A drive wheel turns round its own motor, so the motor's case is also the fixed axle. Measure z from the gear cover's face, along the axle.

- Cover: bore 46; eight M6 on 136 from 22.5°, a 5 mm dowel at the bottom, grease holes at 45 and 135°.
- Wheel bearings: bore 120, width 16, starting at z 27 and 73, with a 30 mm spacer between their inner rings, then a nut M120 × 1.5 threaded from z 98.
- Ring gear turning outside: tooth tips at 149.6 from z 1 to 23.
- Pinion: 31.2 across, 63 above the axle, reaching z 24.5.
- Motor: stator 105 × 60 from z 42, winding heads 97 across and 10 longer each way; shaft bearing 52 × 15 from z 14; shaft seal 40 × 7 at the cover.
- End housing: at z 106, four M4 on 112 at 55, 125, 245 and 295°.

The first wheel bearing carries 7.8 kN rated, 12.2 kN peak. The motor sheds about 125 W. Quantity: 1,000 a year.

Between a 105 stator and a 120 bearing bore there is a wall of only 7.5 mm, and it must stay round. I use ductile iron, sand-cast with the flange up and turned in two chuckings.

The stator seat is 0.05 larger than the stator, for bonding. A press fit would swell the bearing seats outside it. Those seats are 0.025 under 120, so the inner rings slide on and are clamped against a 125 collar by the nut.

The flange is 147 across and 12 thick, which passes inside the ring gear's tips with 1.3 mm all round. A pocket of 17.5 radius, open outward, makes room for the pinion: 1.9 mm round it and 1 mm at its end. It stops 3.5 mm short of the motor's chamber, so grease stays out.

The front spigot centres the case and also holds the shaft seal. At the rear, the stator's seat also serves as the register for the end housing.

The part in FreeCAD (millimetres):

```python
"""Motor case, with z along the axle and y up.

A station is a z, with 0 in the tyre's middle. The gear cover's face, from which the brief measures, is at station -23: add 23 to a station for the brief's z.
"""

import math
import FreeCAD as App
import Part
from FreeCAD import Vector

CENTRES = 63
CLEARANCE = {4: 4.5, 5: 5.5, 6: 6.6, 8: 9}
CASE_SCREW = (6, 20)
END_SCREW = (4, 45)
DOWEL_D = 5
DOWEL_DEPTH = 9
BEARING_6205 = (25, 52, 15)
BEARING_6824 = (120, 150, 16)
MOTOR_SEAL = (28, 40, 7)
COVER_FACE = -23
PILOT_D, PILOT_L = 46, 4
GREASE_WAY_D, GREASE_WAY_ANGLES = 6.6, (45, 135)  # air and grease pass between the two gear chambers
CASE_FLANGE_D, CASE_FLANGE_T = 147, 12
CASE_CIRCLE, CASE_SCREWS = 136, 8
COLLAR_D, COLLAR_FACE = 125, 4
CASE_END = 83
NUT_THREAD = 119.8
NUT_RELIEF = (117.6, 3)
NUT_PILOT_L = 6
CASE_ROOM, CASE_FLOOR = 101, 6
RELIEF_D, RELIEF_FLOOR = 35, 2.5
STATOR_PLAY, AXLE_PLAY = 0.05, 0.025  # of the stator, which is bonded and so leaves the axle true; of the hub bearings' seat (g6)
STATOR_D = 105
STATOR_START = 19
SHAFT_COLLAR_D = 31
PILOT_PLAY = 0.04
HUB_SHOULDER = 30
END_CIRCLE = 112
END_ANGLES = (55, 125, 245, 295)
FRONT_BEARING = CASE_FLOOR - BEARING_6205[2]
CASE_START = COVER_FACE - PILOT_L
CASE_FLANGE_BACK = COVER_FACE + CASE_FLANGE_T
HUB_BEARINGS = (COLLAR_FACE, COLLAR_FACE + BEARING_6824[2] + HUB_SHOULDER)
NUT_START = HUB_BEARINGS[1] + BEARING_6824[2]
THREAD_START = NUT_START + NUT_PILOT_L + NUT_RELIEF[1]
AXLE_D = BEARING_6824[0] - AXLE_PLAY
STATOR_SEAT_D = STATOR_D + STATOR_PLAY


def polar(diameter, angle):
    return diameter / 2 * math.cos(math.radians(angle)), diameter / 2 * math.sin(math.radians(angle))


def circle_of(diameter, count, start=0):
    return [polar(diameter, start + 360 * k / count) for k in range(count)]


CASE_HOLES = circle_of(CASE_CIRCLE, CASE_SCREWS, 180 / CASE_SCREWS)
CASE_DOWEL = polar(CASE_CIRCLE, -90)
GREASE_WAYS = [polar(CASE_CIRCLE, a) for a in GREASE_WAY_ANGLES]
END_HOLES = [polar(END_CIRCLE, a) for a in END_ANGLES]
END_TAP = 10
CASE_FRONT = [(PILOT_D - PILOT_PLAY, CASE_START, 0.5), (PILOT_D - PILOT_PLAY, COVER_FACE), (CASE_FLANGE_D, COVER_FACE, 0.5)]
CASE_REAR = [
    (CASE_FLANGE_D, CASE_FLANGE_BACK, 0.5), (COLLAR_D, CASE_FLANGE_BACK), (COLLAR_D, COLLAR_FACE, 0.3), (AXLE_D, COLLAR_FACE),
    (AXLE_D, NUT_START + NUT_PILOT_L, 0.5), (NUT_RELIEF[0], NUT_START + NUT_PILOT_L), (NUT_RELIEF[0], THREAD_START), (NUT_THREAD, THREAD_START, 0.8), (NUT_THREAD, CASE_END, 1)]
CASE_SEAL_SEAT = [(MOTOR_SEAL[1], CASE_START, 0.6), (MOTOR_SEAL[1], CASE_START + MOTOR_SEAL[2] + 0.5), (SHAFT_COLLAR_D + 5, CASE_START + MOTOR_SEAL[2] + 0.5)]
CASE_INSIDE = [
    (SHAFT_COLLAR_D + 5, FRONT_BEARING - 1), (BEARING_6205[1] - 6, FRONT_BEARING - 1), (BEARING_6205[1] - 6, FRONT_BEARING), (BEARING_6205[1], FRONT_BEARING),
    (BEARING_6205[1], CASE_FLOOR, 0.8), (CASE_ROOM, CASE_FLOOR), (CASE_ROOM, STATOR_START), (STATOR_SEAT_D, STATOR_START), (STATOR_SEAT_D, CASE_END, 0.6)]


def outline(section):
    """A half section in the XZ plane, with its chamfers cut."""
    corners, points = [Vector(p[0] / 2, 0, p[1]) for p in section], []
    for k, (corner, p) in enumerate(zip(corners, section)):
        if len(p) > 2:
            for step in (-1, 1):
                along = corners[(k + step) % len(corners)] - corner
                points.append(corner + along * (p[2] / along.Length))
        else:
            points.append(corner)
    return points


def half_section(section):
    points = outline(section)
    return Part.Face(Part.makePolygon(points + points[:1]))


def holes(diameter, depth, z, points):
    """Cylinders that rise from a station."""
    return [Part.makeCylinder(diameter / 2, depth, Vector(x, y, z)) for x, y in points]


def pinion_room():
    """A round-bottomed slot, open through the flange's rim."""
    r, top = RELIEF_D / 2, CENTRES + RELIEF_D
    left, right = Vector(-r, CENTRES, COVER_FACE), Vector(r, CENTRES, COVER_FACE)
    arc = Part.Arc(left, Vector(0, CENTRES - r, COVER_FACE), right).toShape()
    sides = Part.makePolygon([right, Vector(r, top, COVER_FACE), Vector(-r, top, COVER_FACE), left])
    return Part.Face(Part.Wire([arc] + sides.Edges))


case = half_section(CASE_FRONT + CASE_REAR + CASE_INSIDE[::-1] + CASE_SEAL_SEAT[::-1]).revolve(Vector(0, 0, 0), Vector(0, 0, 1), 360)
case = case.cut(pinion_room().extrude(Vector(0, 0, RELIEF_FLOOR - COVER_FACE)))
case = case.cut(
    holes(CLEARANCE[CASE_SCREW[0]], CASE_FLANGE_T, COVER_FACE, CASE_HOLES)
    + holes(GREASE_WAY_D, CASE_FLANGE_T, COVER_FACE, GREASE_WAYS)
    + holes(DOWEL_D, DOWEL_DEPTH, COVER_FACE, [CASE_DOWEL])
    + holes(END_SCREW[0], END_TAP, CASE_END - END_TAP, END_HOLES))

result = case.removeSplitter()
Part.show(result)
```
